Four M6 bolts hold two live aluminium blocks down on an earthed plate. Each bolt is at earth potential and must not touch its block. Design the piece between them; 6,000 are needed a year.

Measured from the block's top face, on the bolt's axis:
- The block is 22 mm thick with an 11.5 mm hole, opened to 15 mm by a 90° countersink at the underside.
- Below it lies a 0.5 mm insulating sheet that must not be pressed by this piece.
- Under the bolt head is a steel washer, 18 mm outside and 1.6 mm thick, whose seat lies 4.5 mm above the block.
- Bolt force is 3.3 kN, lasting for years at up to 100 °C.
- Peaks of 200 V; at least 2.5 mm along any surface between block and bolt or washer
- Keep within 13 mm of the axis.

The piece is squeezed hard while hot, so creep rules out most thermoplastics. I press it in phenolic, which the yearly number easily pays a mould for.

A 25 mm flange takes the bolt force. The 18 mm washer spreads 3.3 kN over 220 mm², or 15 MPa. It sits in a recess 0.5 mm deep that centres it, and the surface path from washer to block over the rim is about 8 mm.

The spigot is 11.2 mm at the flange and 21.5 mm long, so it ends 0.5 mm above the sheet and never presses on it. Round its tip the path from block to bore is about 2.9 mm, the shortest on the piece.

The outside has 1° of draft. The 6.6 mm bore opens downwards by half a degree, which leaves a wall of 1.7 mm at the tip.

The model, in CadQuery:

```python
"""Bush."""

import cadquery as cq

CLEAR = {4: 4.5, 5: 5.5, 6: 6.6, 8: 9, 10: 11}
WIDE = {6: (6.4, 18, 1.6), 8: (8.4, 20, 1.5)}
BUSH_D, BUSH_T, BUSH_SEAT = 25, 5, 4.5  # bolts at 4 Nm: 15 MPa on the seat
BUSH_SPIGOT = 11.2
BUSH_L = 21.5
DRAFT = 1

bush = (
    cq.Workplane("XY")
    .circle(BUSH_D / 2)
    .extrude(BUSH_T, taper=DRAFT)
    .faces(">Z")
    .edges()
    .fillet(1.5)
)
spigot = cq.Workplane("YX").circle(BUSH_SPIGOT / 2).extrude(BUSH_L, taper=DRAFT)
bore = (
    cq.Workplane("YX", origin=(0, 0, BUSH_T))
    .circle(CLEAR[6] / 2)
    .extrude(BUSH_T + BUSH_L, taper=-DRAFT / 2)
)
seat = (
    cq.Workplane("XY", origin=(0, 0, BUSH_SEAT))
    .circle(WIDE[6][1] / 2 + 0.3)
    .extrude(BUSH_T - BUSH_SEAT)
)

result = bush.union(spigot).cut(bore).cut(seat)
```
